Please design the upper body of a flow cuvette, the part people hold. Datum: centre of the cuvette's base, z up, y along the beam, in mm.

Below it is a quartz block, x ±4.8, y ±6.0, z 0 to 15.5, to be glued in. Its y faces are windows: keep them open, but at least 0.2 inside your outline. Its base must reach the holder's floor first.

Two steel tubes cemented into the quartz rise through you: 1.2 outside at (3, −3.5) and 2.0 at (−2, 3), with tips at z 50.8 and 53.3. Leave at least 14 of each free for hoses. Keep most of the leverage of side knocks on them off the quartz. Poured resin will close the gap round each tube at the top.

The holder takes a standard 12.5 square, has a 12.65 opening, is 25 deep and presses with a leaf spring. Leave 8 or more above it to grip. Stray light must not get round the quartz. Hoses pull with 11 N; 4 to 50 °C; 12 g at most; 2,000 a year.

Light weight and fine holes point to aluminium 6061-T6, milled from square bar and anodised black against stray light. It weighs about 9 g.

- **Outline:** 12.5 square, from z 1 to 35. The quartz lands first, and 10 mm stays clear of the holder to grip.
- **Slot:** 9.8 wide and open front and rear, so the windows are free. It leaves 0.1 at the sides and roof for elastic glue, because aluminium grows more than quartz. The legs are 1.35 thick.
- **Guides:** 1.3 and 2.1 holes, 0.1 over the tubes, take most of the leverage of side knocks and let the tubes slide.
- **Drilling:** 3.2 holes from below, 8 and 2 deep, and 3.2 cups from above, 2 deep, cut the guides to about seven diameters or less. The lower ones lead the tubes in; the cups hold the resin.
- **Leg ends:** bevels of 0.5 outside and 0.3 inside lead into the holder and over the quartz.

The model, in OpenSCAD:

```openscad
// Head. Here z = 0 is at the legs' ends, LEG_Z above the cuvette's base.

$fn = 96;

BODY = 12.5;  // standard cuvette square, for a cuvette holder of 12.65 to 13
HEIGHT = 35;
BLOCK_W = 9.6;
BLOCK_H = 15.5;
POINT_ANGLE = 118;  // of the drills
POINT_SLOPE = tan(90 - POINT_ANGLE / 2);
INLET_AT = [3, -3.5];
INLET_D = 1.2;
OUTLET_AT = [-2, 3];
OUTLET_D = 2;
LEG_Z = 1;  // the legs end above the base, so that the quartz sets the beam height
GLUE = 0.1;  // a black, elastic bond line: it shuts out light, and aluminium grows more than quartz
SLOT_W = BLOCK_W + 2 * GLUE;
SLOT_DEPTH = BLOCK_H + GLUE - LEG_Z;
HEAD_H = HEIGHT - LEG_Z;
CORNER_R = 0.3;
EDGE_BREAK = 0.2;
LEAD_IN = 0.5;  // at the legs' ends: into the holder
SLOT_LEAD_IN = 0.3;  // at the legs' ends: over the quartz
GUIDE_PLAY = 0.1;  // the tubes slide in close holes, which take side forces and dowel the quartz along the beam
CUP_D = 3.2;  // holds a bead over each guide
CUP_DEPTH = 2;
INLET_FUNNEL = 8;  // depth of the same drill under each guide, which leads the tube in
OUTLET_FUNNEL = 2;
PORTS = [[INLET_AT, INLET_D, INLET_FUNNEL], [OUTLET_AT, OUTLET_D, OUTLET_FUNNEL]];
eps = 0.01;

// The room of a drilled hole with its point, from z = 0 down.
module blind_hole(d, depth) {
    rotate_extrude()
        polygon([[0, eps], [0, -depth - d / 2 * POINT_SLOPE], [d / 2, -depth], [d / 2, eps]]);
}

module rounded_square(size, r) {
    offset(r = r) square(size - 2 * r, center = true);
}

module body() {
    intersection() {
        // lead-in around the lower end
        hull() {
            linear_extrude(HEAD_H) square(BODY - 2 * LEAD_IN, center = true);
            translate([0, 0, LEAD_IN])
                linear_extrude(HEAD_H - LEAD_IN) square(BODY, center = true);
        }
        // rounded corners and broken top edges
        hull() {
            linear_extrude(HEAD_H - EDGE_BREAK) rounded_square(BODY, CORNER_R);
            linear_extrude(HEAD_H) rounded_square(BODY - 2 * EDGE_BREAK, CORNER_R - EDGE_BREAK);
        }
    }
}

module slot() {
    mouth = SLOT_W / 2 + SLOT_LEAD_IN + eps;
    rotate([90, 0, 0])
        linear_extrude(BODY + 2 * eps, center = true)
            polygon([
                [-mouth, -eps], [mouth, -eps],
                [SLOT_W / 2, SLOT_LEAD_IN], [SLOT_W / 2, SLOT_DEPTH],
                [-SLOT_W / 2, SLOT_DEPTH], [-SLOT_W / 2, SLOT_LEAD_IN]
            ]);
}

// Cup, guide and funnel of one tube.
module port(d, funnel) {
    translate([0, 0, HEAD_H]) blind_hole(CUP_D, CUP_DEPTH);
    translate([0, 0, SLOT_DEPTH]) rotate([180, 0, 0]) blind_hole(CUP_D, funnel);
    translate([0, 0, SLOT_DEPTH - eps])
        cylinder(d = d + GUIDE_PLAY, h = HEAD_H - SLOT_DEPTH + 2 * eps);
}

difference() {
    body();
    slot();
    for (p = PORTS)
        translate(p[0]) port(p[1], p[2]);
}
```
